One folding propeller blade for a heavy washing drone. The rotor has two and turns anticlockwise seen from above.

- Rotor: 61 N in a hover at about 2,730 rpm, 115 N at 3,750 rpm in bursts.
- The blade pivots 35.5 mm from the rotor's axis on a fixed bush, 14 mm in diameter and upright. It turns ±90° for storage.
- It lies in a slot 11.8 mm high, which also holds two 0.5 mm washers and a spring that needs 0.8 mm.
- The hub's boss stands 18 mm inboard of the pivot. The hub's plates reach 15 mm to either side.
- Neighbouring rotors are 900 mm away, so the tip must stay within 430 mm of the rotor's axis.
- Rain, spray and sun; dealers replace broken blades.
- 800 a year, matched in pairs.

Moulding gives 800 equal blades a year with their twist. Glass-filled nylon is tough enough for field use.

The slot leaves 10 mm for the eye. It is 34 mm across, so 1 mm stays free to the boss for the gate's stub. The tip lies 378 mm from the pivot, which makes a rotor of 827 mm. The pitch falls from 17° to 6° and the thickness from 6 to 1.8 mm.

The pull loads the eye: about 76 g × (393 rad/s)² × 0.166 m = 1.95 kN. Beside the 14.15 mm hole 179 mm² remain, so the mean stress is 11 MPa; the hole's edge sees several times that and must be tested wet. The eye runs into the shank as a wedge, without a step.

The blade stands 2 mm above the eye's middle. The pull then takes 3.9 N m off the bending from lift, about 57 N × 0.25 m = 14 N m; how much more comes off as the blade flexes must be tested. Grooves 2 mm wide in both faces leave a 5.1 mm web, so the thick eye cools evenly. The gate is at the eye's inner end, which puts the knit line where the bush doesn't bear.

CAD program (build123d, mm):

```python
"""Blade CCW."""

import functools
from math import acos, cos, degrees, radians, sin, sqrt, tan
from build123d import *

HUB_W = 30
EYE_D = 34
EYE_T = 10
NECK_L = 46
NECK_W = 20
CORE_W, CORE_R, CORE_WEB, NECK_CORES = 2, 12.5, 5.1, (((12.5, 0), (33, 0)), ((11.5, 5), (33, 4)), ((7.5, 10), (33, 8)))  # eye and neck are cored from both faces, so that they cool evenly
SHANK_L, BLADE_RISE = 40, 2
EYE_BORE = 14.15
BLADE = (
    (14, 12, -12, 0, 5.8), (40, 16, -26, 13, 6), (66, 20, -37, 17, 5.6), (92, 22, -39, 17, 5.1), (118, 21.5, -37.5, 15.5, 4.7),
    (144, 19.5, -35.5, 14, 4.4), (170, 17, -34, 12.5, 4.1), (196, 14.5, -32, 11, 3.8), (222, 12.5, -30.5, 10, 3.5), (248, 10.5, -29, 9, 3.2),
    (274, 8.5, -27.5, 8.5, 2.9), (300, 7, -26, 8, 2.6), (326, 5, -24, 7, 2.3), (352, 3.5, -21.5, 6.5, 2), (378, 2, -18, 6, 1.8),
)
UP = (0, 0, 1)
BOTH = (-1, 1)


def rod(at, along, d, length, mode=Mode.ADD):
    add(Solid.make_cylinder(d / 2, length, Plane(at, z_dir=along)), mode=mode)


def outline(points):
    Polygon(*points, align=None) if sum(a[0] * b[1] - b[0] * a[1] for a, b in zip(points, points[1:] + points[:1])) > 0 else Polygon(*points[::-1], align=None)


def polar(r, angle):
    return r * cos(radians(angle)), r * sin(radians(angle))


def chord_ends(row):
    x, lead, trail, angle, _ = row
    return [Vector(x, y, y * tan(radians(angle)) + BLADE_RISE * (x >= SHANK_L)) for y in (lead, trail)]


def airfoil(row):
    """A section with a round nose and a 0.7 mm trailing edge. The shank has no camber, so that the pull relieves the thrust's bending there."""
    nose, tail = chord_ends(row)
    chord, thick = tail - nose, row[4]
    normal = chord.cross(Vector(-1, 0, 0)).normalized()
    normal, camber = normal * (1 if normal.Z > 0 else -1), 0.03 * chord.length * (row[0] > SHANK_L)
    stations = ((0.02, 0.39), (0.1, 0.78), (0.3, 1), (0.55, 0.83), (0.8, 0.45), (1, 0))
    side = lambda s: [nose + chord * u + normal * (4 * camber * u * (1 - u) + s * (0.35 * u + t * (thick / 2 - 0.1))) for u, t in stations]
    points = side(1)[::-1] + [nose] + side(-1)
    return Wire([Edge.make_spline(points, parameters=[s * sqrt(u) for s, us in ((-1, stations[::-1]), (0, ((0, 0),)), (1, stations)) for u, _ in us]), Edge.make_line(points[-1], points[0])])


@functools.cache
def make_blade_ccw():
    """A propeller's two blades are paired to 0.1 g. The gate is at the eye's inner end, so that the knit line lies where the bush doesn't bear."""
    with BuildPart() as blade:
        with BuildSketch():
            end = NECK_L - NECK_W / 2
            flank = degrees(acos((EYE_D - NECK_W) / 2 / end))
            side = [polar(EYE_D / 2, flank), (end + polar(NECK_W / 2, flank)[0], polar(NECK_W / 2, flank)[1])]
            Circle(EYE_D / 2)
            with Locations((end, 0)):
                Circle(NECK_W / 2)
            outline(side + [(x, -y) for x, y in side[::-1]])
        extrude(amount=EYE_T / 2, both=True, taper=1.5)
        with BuildSketch(Plane.XZ):  # the eye runs out into the shank as a wedge, without a step
            upper, lower = ([(-EYE_D, s * EYE_T / 2), (HUB_W / 2, s * EYE_T / 2), (NECK_L, BLADE_RISE + s / 2)] for s in (1, -1))
            outline(upper + lower[::-1])
        extrude(amount=EYE_D, both=True, mode=Mode.INTERSECT)
        add(Solid.make_loft([airfoil(row) for row in BLADE]))
        with BuildSketch(Plane.XY.offset(CORE_WEB / 2)):
            Circle(CORE_R + CORE_W / 2)
            Circle(CORE_R - CORE_W / 2, mode=Mode.SUBTRACT)
            for ends in sorted({tuple((x, s * y) for x, y in core) for core in NECK_CORES for s in BOTH}):
                SlotArc(Edge.make_line(*ends), CORE_W)
        cores = extrude(amount=EYE_T / 2, taper=-2, mode=Mode.SUBTRACT)
        mirror(cores, Plane.XY, mode=Mode.SUBTRACT)
        rod((0, 0, -EYE_T), UP, EYE_BORE, 2 * EYE_T, Mode.SUBTRACT)
    return blade.part


result = make_blade_ccw()
```
